A timer board hangs on the side of a contactor in a steel enclosure. This part joins the two. Sizes are in mm; heights are from the contactor's underside, and widths from the middle of its side.

- Board: 56 wide, 60 high, 1.6 thick, centred at height 54. Soldered leads stand out of its back.
- It has four 3.2 holes. From its centre (across, up) they lie at (-14.5, 26), (24, 6), (24, -26) and (-24, -26).
- The contactor's wall is 2.5 thick. It has two slots, 7.3 wide, at 18 to either side, from height 36.5 to 41.5. A window 10 wide starts at height 50.6.
- Earthed steel is 31.5 from the contactor's side. Bare metal stands up to 11.7 off the board's face and must stay 12.7 from the steel.
- Fitted and removed by hand; road shocks of 2 g.
- Dry, 40 °C outside the enclosure. 20,000 a year.

The distance to the steel decides how far out the board may sit: 31.5 - 12.7 - 11.7 = 7.1 mm to its face. A 1.5 plate, posts 4 high and the 1.6 board would add up to exactly that, and leave nothing for play. The board can rise 0.2 under its clips, and the keepers' 0.1 lets the plate tilt on its lower edge, so that the board's upper edge leans out 0.1 x 62 / 22 = 0.3. Bare metal there could come within 12.2 of the steel, 0.5 too near. So the posts are 3.2 high, and the board's face sits at 6.3. With all play taken up, 31.5 - 6.3 - 0.2 - 0.3 - 11.7 = 13.0 remains, 0.3 more than needed. The soldered leads must fit into the 3.2 behind the board, so its designer is asked to have them trimmed to 2.5.

**Holding the board.** Pegs of 2.9 on the posts enter its four holes and locate it. Four clips reach 0.6 over its edges. The low posts leave each a length of only 5 to bend over. At 1.3 thick it would strain 4.7 %, so it is 1 thick and strains about 1.5 x 1 x 0.6 / 5² = 3.6 %. Unfilled nylon takes that; a glass-filled grade could crack.

**Holding the contactor.** Two keepers enter the slots, then slide 2.5 behind the wall with 0.1 of play. A ramp 0.7 high clicks into the window and stops them from sliding back. Its steep face is 0.2 past the window's edge when the keepers meet the top of their slots; if it only just reached the edge, a moulding 0.1 out might not click in. The keepers can slide back by that 0.2, and still reach 2.3 behind the wall. No screw is needed.

**Moulding.** Openings in the plate beside the clips and keepers let the steel form their undersides, so the mould needs no slides. The posts are cored from behind to keep walls even.

The part in CadQuery (millimetres):

```python
"""Board holder. The origin lies on the contactor's side at the middle of the board, 54 above the contactor's underside; y points up, z away from the contactor."""

import cadquery as cq
from math import asin, atan2, cos, hypot

DRAFT = 0.5
WALL = 2.5
SPACING = 85  # from this contactor to a second one; with the rocker's sizes below, it only sets the window's height
POLE_XS = (-11, 6, 23)
POLE_W = 14
SIDE_X = POLE_XS[2] + POLE_W / 2
PLAY, SLIP = 0.3, 0.2
SPLIT_Z = 36.5
BARB = 0.7
FREE = 2.3
FOOT_Z = 62
PORT = (10, 12)
ROCKER_ARM = 12.5
ROCKER_DROP = 26
NOSE_R = 1.5
NOSE_REACH, NOSE_ANGLE = hypot(ROCKER_ARM, ROCKER_DROP), atan2(ROCKER_ARM, ROCKER_DROP)
SWING = NOSE_ANGLE - asin((SPACING / 2 - SIDE_X + PLAY - NOSE_R) / NOSE_REACH)  # of a rocker between the two contactors, in radians
ROCKER_Z = round(FOOT_Z - FREE - NOSE_R + NOSE_REACH * cos(NOSE_ANGLE + SWING), 1)
PORT_Z = ROCKER_Z - ROCKER_DROP - 1
BOARD = (56, 60)
BOARD_T = 1.6
BOARD_Y = 54
BOARD_Z = 4.7
BOARD_HOLE_D, BOARD_HOLES = 3.2, [(-14.5, 26), (24, 6), (24, -26), (-24, -26)]
CLIP_W, CLIP_X, CLIP_Z, HOLDER_T = 7, 18, 11, 1.5
KEEPER_H, KEEPER_LIP = 5, 2.5

neck, top, clip_xs = SPLIT_Z + KEEPER_H - BOARD_Y, BOARD_Z + BOARD_T, (-CLIP_X, CLIP_X)
edge, port_edge = BOARD[1] / 2, PORT_Z - PORT[1] / 2 - BOARD_Y

# clips over the board's edges
clip = (
    cq.Workplane("YZ", origin=(0, edge, 0))
    .polyline([(0.2, HOLDER_T), (1.2, HOLDER_T), (1, CLIP_Z), (0.5, CLIP_Z), (-0.6, top + 0.6),
               (-0.6, top + SLIP), (0.1, top + SLIP)])
    .close()
    .extrude(CLIP_W / 2, both=True)
    .intersect(
        cq.Workplane("XY", origin=(0, edge, HOLDER_T))
        .rect(CLIP_W, CLIP_W)
        .extrude(CLIP_Z - HOLDER_T, taper=2 * DRAFT)
    )
)
clips = clip.translate((-CLIP_X, 0, 0)).union(clip.translate((CLIP_X, 0, 0)))

plate = (
    cq.Workplane("XY")
    .box(BOARD[0], BOARD[1] + 4, HOLDER_T, centered=(True, True, False))
    .edges("|Z")
    .fillet(1)
)
slots = (
    cq.Workplane("XY")
    .rarray(2 * CLIP_X, 2 * (edge - 0.8), 2, 2)
    .rect(CLIP_W, 2)
    .extrude(HOLDER_T)
)
posts = (
    cq.Workplane("XY", origin=(0, 0, HOLDER_T))
    .pushPoints(BOARD_HOLES)
    .circle(5 / 2)
    .extrude(BOARD_Z - HOLDER_T, taper=2 * DRAFT)
)
pins = (
    cq.Workplane("XY", origin=(0, 0, BOARD_Z))
    .pushPoints(BOARD_HOLES)
    .circle((BOARD_HOLE_D - PLAY) / 2)
    .extrude(BOARD_T)
)
cores = (
    cq.Workplane("XY")
    .pushPoints(BOARD_HOLES)
    .circle(2.4 / 2)
    .extrude(BOARD_Z - HOLDER_T, taper=2 * DRAFT)
)

# Two keepers slide in behind the housing's wall until a ramp clicks into its side window, with SLIP to spare
keeper_slots = (
    cq.Workplane("XY")
    .pushPoints([(x, neck + KEEPER_LIP / 2) for x in clip_xs])
    .rect(CLIP_W, KEEPER_LIP)
    .extrude(HOLDER_T)
)
keepers = (
    cq.Workplane("XY", origin=(0, 0, -WALL - 0.1))
    .pushPoints([(x, neck - 1) for x in clip_xs])
    .rect(CLIP_W, 2)
    .extrude(WALL + 0.1)
)
lips = (
    cq.Workplane("XY", origin=(0, 0, -WALL - 0.1))
    .pushPoints([(x, neck - 1 + KEEPER_LIP / 2) for x in clip_xs])
    .rect(CLIP_W, 2 + KEEPER_LIP)
    .extrude(0.1 - HOLDER_T, taper=DRAFT)
)
ramp = (
    cq.Workplane("YZ", origin=(0, port_edge + SLIP, 0))
    .polyline([(0, 0), (0, -BARB), (3, 0)])
    .close()
    .extrude(CLIP_W / 2, both=True)
)

result = (
    plate.cut(slots)
    .union(clips)
    .union(clips.mirror("XZ"))
    .union(posts)
    .union(pins)
    .cut(cores)
    .cut(keeper_slots)
    .union(keepers)
    .union(lips)
    .union(ramp)
)
```
